The piece passes the thrust of a lead screw's nut to a sliding table. Datum: screw axis, with x 0 midway along the joint to the table, x toward the motor, z toward the table, mm.

- Table underside at z 14.5: M3 clearance holes at (0, ±5), screws reaching 6 in; 3 mm dowel holes, 3 deep, at (7, ±8).
- Nut: M12 x 1 stem 9.5 long, its 14 mm shoulder on the motor side; 19 of nut lie ahead of the shoulder. The stem may be clamped only on its last 5 mm, by a key coming along y at x -10.5, z -1.
- Channel round it: 28 wide, floor at z -10; the channel's walls rise to z 8.
- At mid travel, stop pins at y ±10.8, with tops at z 6.5, have their faces at x -27.5 and 9.5. The table must move 13.5 each way before contact.
- Thrust: 150 N running, 680 N against the pins.
- 300 pieces a year.

Thrust acts 14.5 mm below the table, so the joint has to resist tipping. An L shape does this: a sole 28 x 26 mm and 6 mm thick lies against the table, and a leg carries the nut. At 150 N the sole's edge is 14 mm from the two M3 screws, which see 150 x 14.5/14 = 155 N between them. Two pressed dowels fix the position.

The stop pins' faces are 37 mm apart and the travel between them is 27, so the leg is 10 mm thick, from x -14 to -4. That also holds the whole 9.5 mm stem. At 150 N it bends at only 3 MPa.

The block is 26 mm wide and ends at z -9, which leaves 1 mm to the channel on each side and below. The sole clears the channel's walls by 0.5 mm.

It is milled from 6061-T6, with the nut's seat and M12 x 1 thread cut in one set-up so that they are square. An M3 set screw from the side locks the stem.

The part in build123d (millimetres):

```python
"""Nut block."""

from math import radians, tan
from typing import NamedTuple
from build123d import *

LEAD_IN = 0.3
DRILL_POINT = 140
COARSE_PITCH = {2.5: 0.45, 3: 0.5, 4: 0.7}


class Drilling(NamedTuple):
    """A hole: d holds to depth, its drill goes on to drilled. seat is a counterbore's (diameter, depth), point the drill's angle."""

    kind: str
    d: float
    depth: float
    drill: float
    drilled: float
    through: bool = False
    pitch: float = 0
    seat: tuple = ()
    lead_in: float = LEAD_IN
    point: float = DRILL_POINT


def tapped(d, depth, through=False, pitch=None, lead_in=0.2):
    pitch = pitch or COARSE_PITCH[d]
    return Drilling("tap", d, depth, round(d - pitch, 2), depth if through else depth + 2 * pitch, through, pitch, lead_in=lead_in)


def reamed(d, depth, through=False):
    return Drilling("ream", d, depth, round(d - 0.2, 1), depth if through else depth + 0.6, through)


STAGE_HEIGHT = 35
AXIS_Z = 15
WEB_DEPTH = 5.5
BLOCK_X, BLOCK_SCREW_Y = 6.5, 5
BLOCK_SCREWS = [(BLOCK_X, k * BLOCK_SCREW_Y) for k in (-1, 1)]
BLOCK_DOWELS = [(BLOCK_X + 7, k * 8) for k in (-1, 1)]
DOWEL_D = 3
PRESS_FIT = 0.02
BLOCK_LENGTH, BLOCK_WIDTH, BLOCK_BELOW, SOLE_THICKNESS, LEG_THICKNESS = 28, 26, 9, 6, 10
BLOCK_ABOVE = STAGE_HEIGHT - WEB_DEPTH - AXIS_Z
NUT_SEAT = LEG_THICKNESS - BLOCK_LENGTH / 2
BLOCK_THREAD = tapped(3, SOLE_THICKNESS, True)
BLOCK_DOWEL_SEAT = reamed(DOWEL_D - PRESS_FIT, SOLE_THICKNESS, True)
NUT_LOCK_X = NUT_SEAT - 6.5
NUT_LOCK_Z = -1
FINE_PITCH = 1
STEM_D = 12
STEM_THREAD = tapped(STEM_D, LEG_THICKNESS, True, FINE_PITCH, lead_in=LEAD_IN)
NUT_LOCK_HOLE = tapped(3, (BLOCK_WIDTH - STEM_D) / 2 + 0.7, True)


def cone(d, angle=DRILL_POINT):
    """The length of a drill's point."""
    return d / 2 / tan(radians(angle / 2))


def turned(outline):
    """A solid about Z from its (radius, z) outline."""
    with BuildPart() as solid:
        with BuildSketch(Plane.XZ):
            Polygon(*outline, align=None)
        revolve(axis=Axis.Z)
    return solid.part


def cavity(hole):
    """What a hole takes away: its mouth is at z = 0, and it runs down."""
    r, mouth = hole.d / 2, hole.seat[0] / 2 if hole.seat else hole.d / 2
    outline = [(0, 0), (mouth + hole.lead_in, 0)]
    if hole.lead_in:
        outline += [(mouth, -hole.lead_in)]
    if hole.seat:
        outline += [(mouth, -hole.seat[1]), (r, -hole.seat[1])]
    outline += [(r, -hole.depth)]
    if hole.through:
        return turned(outline + [(0, -hole.depth)])
    return turned(outline + [(hole.drill / 2, -hole.depth), (hole.drill / 2, -hole.drilled), (0, -hole.drilled - cone(hole.drill, hole.point))])


def holes(hole, mouths, outward=(0, 0, 1)):
    """A pattern of holes whose mouths lie at these points, on faces that look outward."""
    one = cavity(hole)
    return [Plane(mouth, z_dir=outward).location * one for mouth in mouths]


def outline(corners):
    """A face from its corners (u, v) or (u, v, radius)."""
    with BuildSketch() as sketch:
        Polygon(*[corner[:2] for corner in corners], align=None)
        for u, v, radius in (corner for corner in corners if len(corner) == 3):
            fillet(sketch.vertices().sort_by_distance((u, v, 0))[0], radius)
    return sketch.sketch


BLOCK_OUTLINE = [(k * BLOCK_WIDTH / 2, z, 1) for k, z in ((-1, -BLOCK_BELOW), (1, -BLOCK_BELOW), (1, BLOCK_ABOVE), (-1, BLOCK_ABOVE))]
BLOCK_MOUTHS = [(x - BLOCK_X, y, BLOCK_ABOVE) for x, y in BLOCK_SCREWS]
BLOCK_DOWEL_MOUTHS = [(x - BLOCK_X, y, BLOCK_ABOVE) for x, y in BLOCK_DOWELS]
NUT_LOCK_MOUTH = (NUT_LOCK_X, -BLOCK_WIDTH / 2, NUT_LOCK_Z)

with BuildPart() as block:
    with BuildSketch(Plane.YZ):
        add(outline(BLOCK_OUTLINE))
    extrude(amount=BLOCK_LENGTH / 2, both=True)
    with Locations((NUT_SEAT, 0, BLOCK_ABOVE - SOLE_THICKNESS)):
        Box(BLOCK_LENGTH, BLOCK_WIDTH, BLOCK_ABOVE + BLOCK_BELOW, align=(Align.MIN, Align.CENTER, Align.MAX), mode=Mode.SUBTRACT)
    add(holes(STEM_THREAD, [(NUT_SEAT, 0, 0)], (1, 0, 0)), mode=Mode.SUBTRACT)
    add(holes(BLOCK_THREAD, BLOCK_MOUTHS), mode=Mode.SUBTRACT)
    add(holes(BLOCK_DOWEL_SEAT, BLOCK_DOWEL_MOUTHS), mode=Mode.SUBTRACT)
    add(holes(NUT_LOCK_HOLE, [NUT_LOCK_MOUTH], (0, -1, 0)), mode=Mode.SUBTRACT)

result = block.part
```
